At 1,920 rpm this is the fastest plastic gear in a small servo: it takes the drive from the motor's pinion and passes up to 0.017 N m to the second gear. It turns on a 1.5 mm steel pin; with heights in mm from its lower face, which rests on a fixed 3.6 boss, both mates lie on one axis 9.3 away, the motor pinion (9 teeth, module 0.3, 20°, shift 0.45) from -0.4 to 1.5 and the driven wheel (39 teeth, module 0.4, 25°, shift -0.74) from 1.25 to 2.95. A fixed hood stands 8.5 from the pin, with an overhang at 1.9 that comes to 7.9, and a fixed post stands 8.5 away on the opposite side; another gear's skirt passes at 1.4, and a third gear rests on top at 3.3; 200,000 a year.

Height is what's scarce. The wheel has to fit under a skirt at 1.4 mm and a driven wheel at 1.25, so its face is 0.9 mm. The load allows it: 0.017 N m / 7.47 mm of base radius is only 2.3 N on the teeth.

With 53 teeth it is 16.22 mm across. That leaves about 0.4 mm to the hood and to the post opposite. The gear can just be lowered off-centre, past the overhang, and slid beneath it before the pin goes in.

The pinion above it has 8 teeth of module 0.4 and is 2.4 mm tall, so it spans the driven wheel and reaches the gear that rests on it. Under its roots about 0.47 mm remains to the 1.56 mm bore, which rules out a separate bush. Acetal on greased steel does without one. Both rings of teeth and the bore are moulded in one half of the tool, because at this speed any runout is heard.

The model, in CadQuery:

```python
"""First gear."""

from math import acos, cos, pi, radians, sin, tan
import cadquery as cq


class Teeth:
    """A ring of involute teeth. The flanks run from the tip circle down to the form circle, where a full round root joins them."""

    def __init__(self, count, module, pressure_angle, shift, tip_d, form_d, face):
        self.count = count
        self.module = module
        self.pressure_angle = pressure_angle
        self.shift = shift
        self.tip_d = tip_d
        self.form_d = form_d
        self.face = face

    @property
    def is_pinion(self):
        return self.count < 20


BACKLASH = 0.06  # taken off the wheels' teeth
WHEEL_1 = Teeth(53, 0.3, 20, -0.45, 16.22, 15.02, 0.9)
PINION_1 = Teeth(8, 0.4, 25, 0.5, 4.3, 2.78, 2.4)
BORE_CHAMFER = 0.15
GEAR_BORE = 1.56


def polar(radius, angle):
    return radius * cos(angle), radius * sin(angle)


def base_radius(teeth):
    return teeth.module * teeth.count / 2 * cos(radians(teeth.pressure_angle))


def flank_slope(teeth, radius):
    """The flank's pressure angle at a radius; inside the base circle the flank is radial."""
    return acos(min(1, base_radius(teeth) / radius))


def half_tooth(teeth, radius):
    """Half the angle that a tooth spans at a radius."""
    alpha, slope, thinning = radians(teeth.pressure_angle), flank_slope(teeth, radius), 0 if teeth.is_pinion else BACKLASH
    return (pi / 2 + 2 * teeth.shift * tan(alpha) - thinning / teeth.module) / teeth.count + tan(alpha) - alpha - tan(slope) + slope


def root_radius(teeth):
    """The bottom of the round that is tangent to both flanks on the form circle."""
    form = teeth.form_d / 2
    slope, half_gap = flank_slope(teeth, form), pi / teeth.count - half_tooth(teeth, form)
    return form * (cos(slope) - sin(half_gap)) / cos(slope + half_gap)


def gear_sketch(teeth, mate_side, z=0):
    """Involute flanks and round roots. A pinion has a tooth toward its mate, which lies on +x (1) or -x (-1), and a wheel a gap."""
    pitch, form, tip = 2 * pi / teeth.count, teeth.form_d / 2, teeth.tip_d / 2
    flank = [(r, half_tooth(teeth, r)) for r in (form + (tip - form) * step for step in (0, 0.08, 0.18, 0.32, 0.5, 0.75, 1))]
    first = (0 if teeth.is_pinion else 0.5) + (0 if mate_side > 0 else teeth.count / 2)
    root = root_radius(teeth)
    ring = cq.Workplane("XY", origin=(0, 0, z)).moveTo(*polar(form, first * pitch - flank[0][1]))
    for k in range(teeth.count):
        middle = (first + k) * pitch
        rising = [polar(r, middle - half) for r, half in flank]
        falling = [polar(r, middle + half) for r, half in reversed(flank)]
        ring = (
            ring.spline(rising[1:], includeCurrent=True)
            .threePointArc(polar(tip, middle), falling[0])
            .spline(falling[1:], includeCurrent=True)
            .threePointArc(polar(root, middle + pitch / 2), polar(form, middle + pitch - flank[0][1]))
        )
    return ring.close()


def bore_section(d, bottom, top):
    """The half section of a through bore with a chamfer at each mouth."""
    r, lead_in = d / 2, BORE_CHAMFER
    points = [(0, bottom), (r + lead_in, bottom), (r, bottom + lead_in), (r, top - lead_in), (r + lead_in, top), (0, top)]
    return cq.Workplane("XZ").polyline(points).close()


wheel = gear_sketch(WHEEL_1, 1).extrude(WHEEL_1.face)
pinion = gear_sketch(PINION_1, 1, WHEEL_1.face).extrude(PINION_1.face)
bore = bore_section(GEAR_BORE, 0, WHEEL_1.face + PINION_1.face).revolve(360, (0, 0, 0), (0, 1, 0))

result = wheel.union(pinion).cut(bore)
```
